This is the turning body of a robot's drive wheel, with the motor inside. Distances run along the axle from the tyre's middle, outboard positive. A tyre 45 mm wide with a 146 mm bore is bonded on. A magnet ring, Ø128 and 26 long, is bonded in at the middle and runs 0.5 mm round a fixed stator whose windings end at 17. At -22.5 a bearing cover centres on Ø128, with six M4 screws on 137. At 38 a bearing cap centres on Ø80, with six M4 on 90. A fixed brake of Ø70 reaches outward to 30, and its 0.3 mm gap there must be measurable with the cap on. The tyre brings 300 N, the motor 20 N m. Two per robot, 200 a year.

With 0.5 mm between magnets and stator, everything that centres the wheel must share one axis. So I turn rim, magnet seat and cap seat in one chucking, from 6061 bar.

The rim is 9 mm thick between tyre and magnets, which just holds the cover's M4 threads with 2.5 mm on each side. A flange of Ø152 at the outboard end stops the tyre as it is pushed on, and a shoulder at 13 mm does the same for the magnets. The magnets' bond carries 20 N m as 312 N over 10,450 mm², or 0.03 MPa.

A 5 mm web at 21 to 26 mm clears the windings by 4 mm. It leads into a neck of Ø102 with a bore of 80, which leaves 5 mm round the brake and an 11 mm wall for the cap's screws.

Three 6 mm radial holes, level with the brake's gap and between those screws, let a feeler in. They are threaded, so set screws can close them.

The part in CadQuery (millimetres):

```python
"""Hub. Its neck houses the brake; three plugged holes in it let a feeler into the brake's gap."""

from math import radians, tan
import cadquery as cq

LEAD_IN = 0.5
WHEEL_W = 45
RIM_D, FLANGE_D, HUB_FACE = 146, 152, 26
HUB_FLOOR, HUB_BORE, NECK_D, NECK_BORE, NECK_END = 21, 122, 102, 80, 38
CAP_PCD = 90
CAP_THREAD = 8.5
PLUG_D = 6
MAGNET_OD = 128
STACK = 26
STATOR_WEB = 5
COVER_PCD = 137
COVER_SCREWS = 6
BRAKE_L = 25
BRAKE_GAP = 0.3
ARMATURE_Z = STATOR_WEB + BRAKE_L + BRAKE_GAP
PITCH = {3: 0.5, 4: 0.7, 5: 0.8, 6: 1, 8: 1.25}


def turned(*points):
    """A half section (radius, z), revolved about z."""
    return cq.Workplane("XZ").polyline(points).close().revolve(360, (0, 0), (0, 1))


def tap_drill_depth(d, depth):
    return depth + 4 * PITCH[d]


def tapped(d, depth):
    """A blind tapped hole down from z = 0, with its tap drill's point."""
    core, drilled = round(d - PITCH[d] + 0.01, 1) / 2, tap_drill_depth(d, depth)
    return turned((0, 0), (d / 2, 0), (d / 2, -depth), (core, -depth), (core, -drilled), (0, -drilled - core / tan(radians(59)))).val()


COVER_THREAD = 9
CAP_BOLTS = 6
GAUGE_ANGLES = (30, 150, 270)
NECK_WALL = (NECK_D - NECK_BORE) / 2


def hub_profile():
    """The outside from the motor's end, and the inside from the motor's end."""
    rim, neck, edge = RIM_D / 2, NECK_BORE / 2, WHEEL_W / 2
    outside = [(rim - 1, -edge), (rim, 1 - edge), (rim, edge), (FLANGE_D / 2, edge), (FLANGE_D / 2, HUB_FACE - 1), (FLANGE_D / 2 - 1, HUB_FACE),
               (NECK_D / 2, HUB_FACE), (NECK_D / 2, NECK_END - LEAD_IN), (NECK_D / 2 - LEAD_IN, NECK_END)]
    inside = [(MAGNET_OD / 2 + LEAD_IN, -edge), (MAGNET_OD / 2, LEAD_IN - edge), (MAGNET_OD / 2, STACK / 2), (HUB_BORE / 2, STACK / 2), (HUB_BORE / 2, HUB_FLOOR),
              (neck, HUB_FLOOR), (neck, NECK_END - LEAD_IN), (neck + LEAD_IN, NECK_END)]
    return outside, inside


outside, inside = hub_profile()
cover_hole = tapped(4, COVER_THREAD)
cap_hole = tapped(4, CAP_THREAD)

cover_holes = (
    cq.Workplane(cq.Plane(origin=(0, 0, -WHEEL_W / 2), xDir=(1, 0, 0), normal=(0, 0, -1)))
    .polarArray(COVER_PCD / 2, 0, 360, COVER_SCREWS)
    .eachpoint(lambda loc: cover_hole.moved(loc), True)
)
cap_holes = (
    cq.Workplane("XY", origin=(0, 0, NECK_END))
    .polarArray(CAP_PCD / 2, 0, 360, CAP_BOLTS)
    .eachpoint(lambda loc: cap_hole.moved(loc), True)
)
gauge_hole = (
    cq.Workplane("YZ", origin=(NECK_D / 2, 0, ARMATURE_Z - BRAKE_GAP / 2))
    .circle(PLUG_D / 2)
    .extrude(-(NECK_WALL + 1))
)

hub = turned(*outside, *inside[::-1]).cut(cover_holes).cut(cap_holes)
for angle in GAUGE_ANGLES:
    hub = hub.cut(gauge_hole.rotate((0, 0, 0), (0, 0, 1), angle))

result = hub
```
